The operator reads and steers the machine from a console on top of its cabinet. Please design the sheet that forms the console's front, face and roof. Separate sheets close its ends and back.

Datum: middle of the cabinet top's front edge; y runs back, z up.
- Touch panel: cut-out 192 x 138 mm, bezel 214 x 148, 28 mm deep.
- Six push buttons for 22 mm holes, with 29 mm bezels, three on each side of the panel.
- A 32 mm push rod rises through the console at x = 0, in a well 120 mm wide, whose own sheets shut it off from the electrics. As it swings, its front comes forward to y = 141 and its back moves away to about y = 250.
- A socket box stands on the right, from x = 165.

The operator's eyes are about 0.5 m in front of the panel and 0.4 m above it. Gloved hands, mortar splashes. 200 a year.

From the panel the eyes are about 39° above the horizontal. A face sloping at 50° looks up at 40°, so it is read square on.

One blank of 1.5 mm DC01 with two bends gives everything: a front 38 mm high, a 200 mm face and a roof back to y = 178. The ends stay open for the closing sheets, which are welded on. It is 320 mm wide and clears the socket box by 5 mm.

The panel sits in the middle of the face, with buttons at x = ±133 in rows 52 mm apart. That leaves 11.5 mm between the panel's bezel and theirs. The cut-out is 0.6 mm larger than the panel asks, to leave room for powder coat. The button holes need such room too: a 22 mm button asks for 22.3 to 22.7 mm after coating, and 0.08 mm of coat all round would leave only 22.14 mm of a 22.3 mm hole. They are cut at 22.6 mm, which leaves 22.44 mm.

A 44 mm slot in the roof, open at the back, lets the rod swing with 6 mm on each side. A shallow notch carries it over the ridge. Hands meet the cut edges, so they are broken by 0.3 mm.

The model, in FreeCAD:

```python
"""Console hood."""

import math
import FreeCAD as App
import Part
from FreeCAD import Vector

SIDES = (-1, 1)
EDGE_BREAK = 0.3  # on cut edges that a hand meets; plates, panels and sawn ends that are too large to tumble get it by hand
CUT_OUT_ROOM = 0.6  # across the touch panel's cut-out, for the powder coat
SHEET_T, SHEET_R = 1.5, 1.5
STRUT_SLOT_W = 44
CONSOLE_W, CONSOLE_Y, CONSOLE_BACK, CONSOLE_FRONT_H, SLOPE_L, SLOPE = 320, 6, 178, 38, 200, 50
CONSOLE_RIDGE = (CONSOLE_Y + SLOPE_L * math.cos(math.radians(SLOPE)), CONSOLE_FRONT_H + SLOPE_L * math.sin(math.radians(SLOPE)))
CONSOLE_SECTION = [(CONSOLE_Y, 0), (CONSOLE_Y, CONSOLE_FRONT_H), CONSOLE_RIDGE, (CONSOLE_BACK, CONSOLE_RIDGE[1])]
YZ = App.Placement(Vector(0, 0, 0), App.Rotation(Vector(1, 1, 1), 120))
DESK = App.Placement(Vector(0, CONSOLE_Y, CONSOLE_FRONT_H), App.Rotation(Vector(1, 0, 0), SLOPE))
NOTCH_DEPTH = 10
SCREEN_CUT = (192, 138)
SCREEN_UP = 100
BUTTON_D, BUTTON_X, BUTTON_UP = 22, 133, (48, 100, 152)  # IEC 60947-5-1 size, whose finished hole is 22.3 to 22.7
BUTTON_ROOM = 0.6  # across a button's hole as it is cut: 0.3 for the button, and 0.3 for the powder coat


def outline(corners):
    """A face through corners (u, v) or (u, v, radius)."""
    points, arcs = [Vector(c[0], c[1], 0) for c in corners], []
    for k, corner in enumerate(corners):
        p, radius = points[k], corner[2] if len(corner) > 2 else 0
        if not radius:
            arcs.append((p, None, p))
            continue
        a, b = (points[k - 1] - p).normalize(), (points[(k + 1) % len(points)] - p).normalize()
        half = a.getAngle(b) / 2
        reach = radius / math.tan(half)
        middle = p + (a + b).normalize() * (radius / math.sin(half) - radius)
        arcs.append((p + a * reach, middle, p + b * reach))
    edges = []
    for (start, middle, end), after in zip(arcs, arcs[1:] + arcs[:1]):
        if middle is not None:
            edges.append(Part.Arc(start, middle, end).toShape())
        if (after[0] - end).Length > 1e-6:
            edges.append(Part.LineSegment(end, after[0]).toShape())
    return Part.Face(Part.Wire(edges))


def folded(path, t, r):
    """Both faces of a bent sheet: the given line, and the one t to its left, each with its bend radii."""
    points, near, far = [Vector(u, v, 0) for u, v in path], [], []
    for k, p in enumerate(points):
        a = (p - points[k - 1] if k else points[1] - p).normalize()
        b = (points[k + 1] - p).normalize() if k < len(points) - 1 else a
        turn, scale = a.cross(b).z, t / (1 + a.dot(b))
        radii = (0, 0) if abs(turn) < 1e-9 else (r + t, r) if turn > 0 else (r, r + t)
        near.append((p.x, p.y, radii[0]))
        far.append((p.x - scale * (a.y + b.y), p.y + scale * (a.x + b.x), radii[1]))
    return near + far[::-1]


def pad(corners, plane, start, end):
    """Extrudes an outline along its plane's normal."""
    solid = outline(corners).extrude(Vector(0, 0, end - start))
    return solid.translated(Vector(0, 0, start)).transformed(plane.toMatrix())


def cut_edges(sheet, t):
    """The square edges that the laser leaves along both faces of a sheet t thick."""
    found = []
    for edge in sheet.Edges:
        if abs(edge.Length - t) < 1e-3:
            continue
        middle = edge.valueAt((edge.FirstParameter + edge.LastParameter) / 2)
        faces = [f for f in sheet.Faces if any(e.isSame(edge) for e in f.Edges)]
        n = [f.normalAt(*f.Surface.parameter(middle)) for f in faces]
        if abs(n[0].dot(n[-1])) < 0.5:
            found.append(edge)
    return found


def rectangle(a, b):
    return [(-a / 2, -b / 2), (a / 2, -b / 2), (a / 2, b / 2), (-a / 2, b / 2)]


slot, notch = STRUT_SLOT_W / 2, SLOPE_L - NOTCH_DEPTH
hood = pad(folded(CONSOLE_SECTION[::-1], SHEET_T, SHEET_R), YZ, -CONSOLE_W / 2, CONSOLE_W / 2)

# The strut's slot runs from the notch in the desk out through the back of the top
hood = hood.cut(pad([(-slot, SLOPE_L + 40), (-slot, SLOPE_L - 3), (0, notch - 3, 30), (slot, SLOPE_L - 3), (slot, SLOPE_L + 40)], DESK, -40, 1))
hood = hood.cut(pad([(u, SCREEN_UP + v, 1) for u, v in rectangle(*(size + CUT_OUT_ROOM for size in SCREEN_CUT))], DESK, -SHEET_T - 1, 1))
hood = hood.makeChamfer(EDGE_BREAK, cut_edges(hood, SHEET_T))

normal = DESK.Rotation.multVec(Vector(0, 0, 1))
for s in SIDES:
    for up in BUTTON_UP:
        base = DESK.multVec(Vector(s * BUTTON_X, up, -SHEET_T - 1))
        hood = hood.cut(Part.makeCylinder((BUTTON_D + BUTTON_ROOM) / 2, SHEET_T + 2, base, normal))

result = hood
Part.show(result)
```
